A servo motor turns a robot's base axis through one spur gear pair, and this is the small gear on its shaft. The wheel has 95 teeth of module 3 and 20° pressure angle, 186 mm from the motor's axis. From the motor's face, its teeth lie at 39 to 65 mm. The shaft is 35 mm in diameter, with a shoulder at 8 mm, its end at 65 mm, a 10 × 8 × 50 mm key set 5 mm deep, and an M8 thread in its end for a screw and washer. The gear passes through a 102 mm hole at assembly. Torque peaks at 86 Nm, both ways, at up to 2,460 rpm; the pair runs in grease. Build rate is 300 robots a year, with one each.

Centre distance and module leave 29 teeth: 2 × 186/3 − 95. The tips are 93 mm across and pass the hole with 4.5 mm to spare all round.

At 11 m/s the flanks must be hard and true. The gear is turned from quenched and tempered 42CrMo4, its bore and seating face are ground, and the teeth are hobbed on those seats. Plasma nitriding then hardens them without a quench, so they keep their shape and need no grinding. Each tooth gap is 0.08 mm wider than nominal for backlash.

The toothed part is 30 mm long and overlaps the wheel's 26 mm at both ends. A 56 mm hub reaches back to the shaft's shoulder and leaves 7.2 mm over the keyway. The whole is 58 mm long, 1 mm past the shaft's end, so the washer clamps the gear and not the shaft. At 86 Nm the key's side carries 4.9 kN on 40 × 3 mm, or 41 MPa.

The model, in FreeCAD:

```python
"""Pinion."""

import math
import FreeCAD as App
import Part
from FreeCAD import Vector


def polar(r, angle, z):
    return Vector(r * math.cos(math.radians(angle)), r * math.sin(math.radians(angle)), z)


SHAFT = 35  # the motor's shaft
KEY = (10, 8, 50, 5)  # width, height, length, depth in the shaft
SHAFT_SHOULDER = 8  # from a motor's face to the shoulder on its shaft
MODULE = 3
PINION_TEETH = 29
BACKLASH = 0.08
PINION_HUB = 56
PINION_LENGTH = 58
PINION_FACE = 30
EDGE = 0.8  # chamfer on every outer corner
ROOT_RADIUS = 0.5  # where a gear meets its hub


def tooth_gaps(teeth, z0, z1):
    """The gaps between involute teeth of 20 degrees; one tooth stands on +x."""
    pitch, angle = MODULE * teeth / 2, math.radians(20)
    base, root, tip = pitch * math.cos(angle), pitch - 1.25 * MODULE, pitch + MODULE + 0.5

    def involute(r):
        a = math.acos(min(base / r, 1))
        return math.tan(a) - a

    def half(r):
        return math.degrees((math.pi * MODULE + 2 * BACKLASH) / 4 / pitch - involute(pitch) + involute(r))

    radii = [base + (tip - base) * k / 5 for k in range(6)]
    flanks = [[polar(r, side * half(r), z0) for r in radii] for side in (-1, 1)]
    floor = [polar(root, side * half(root), z0) for side in (-1, 1)]
    curves = []
    for flank in flanks:
        curve = Part.BSplineCurve()
        curve.interpolate(flank)
        curves.append(curve.toShape())
    edges = [
        Part.makeLine(floor[0], floor[1]),
        Part.makeLine(floor[1], flanks[1][0]),
        curves[1],
        Part.makeLine(flanks[1][-1], flanks[0][-1]),
        curves[0],
        Part.makeLine(flanks[0][0], floor[0]),
    ]
    gap = Part.Face(Part.Wire(edges)).extrude(Vector(0, 0, z1 - z0))
    return [gap.rotated(Vector(0, 0, 0), Vector(0, 0, 1), 360 * (k + 0.5) / teeth) for k in range(teeth)]


def tip_diameter(teeth):
    return MODULE * (teeth + 2)


PINION_END = -SHAFT_SHOULDER - PINION_LENGTH
shoulder = PINION_END + PINION_FACE
bore, hub, tip = SHAFT / 2, PINION_HUB / 2, tip_diameter(PINION_TEETH) / 2
keyway_top = bore - KEY[3] + KEY[1] + 0.3

PINION_SECTION = [
    (bore, PINION_END + EDGE), (bore + EDGE, PINION_END),
    (tip - EDGE, PINION_END), (tip, PINION_END + EDGE),
    (tip, shoulder - EDGE), (tip - EDGE, shoulder),
    (hub, shoulder),
    (hub, -SHAFT_SHOULDER - EDGE), (hub - EDGE, -SHAFT_SHOULDER),
    (bore + EDGE, -SHAFT_SHOULDER), (bore, -SHAFT_SHOULDER - EDGE),
]

points = [Vector(r, 0, z) for r, z in PINION_SECTION]
half_section = Part.Face(Part.makePolygon(points + points[:1]))
# the seam of the revolved faces falls in a tooth gap and in the keyway
half_section.rotate(Vector(0, 0, 0), Vector(0, 0, 1), 180 / PINION_TEETH)
pinion = half_section.revolve(Vector(0, 0, 0), Vector(0, 0, 1), 360)

root_edges = [e for e in pinion.Edges
              if isinstance(e.Curve, Part.Circle)
              and abs(e.Curve.Radius - hub) < 1e-4
              and abs(e.Curve.Center.z - shoulder) < 1e-4]
pinion = pinion.makeFillet(ROOT_RADIUS, root_edges)

pinion = pinion.cut(tooth_gaps(PINION_TEETH, PINION_END - 1, shoulder + 1))
keyway = Part.makeBox(keyway_top, KEY[0], -2 * PINION_END, Vector(0, -KEY[0] / 2, 2 * PINION_END))
pinion = pinion.cut(keyway)

result = pinion.removeSplitter()
Part.show(result)
```
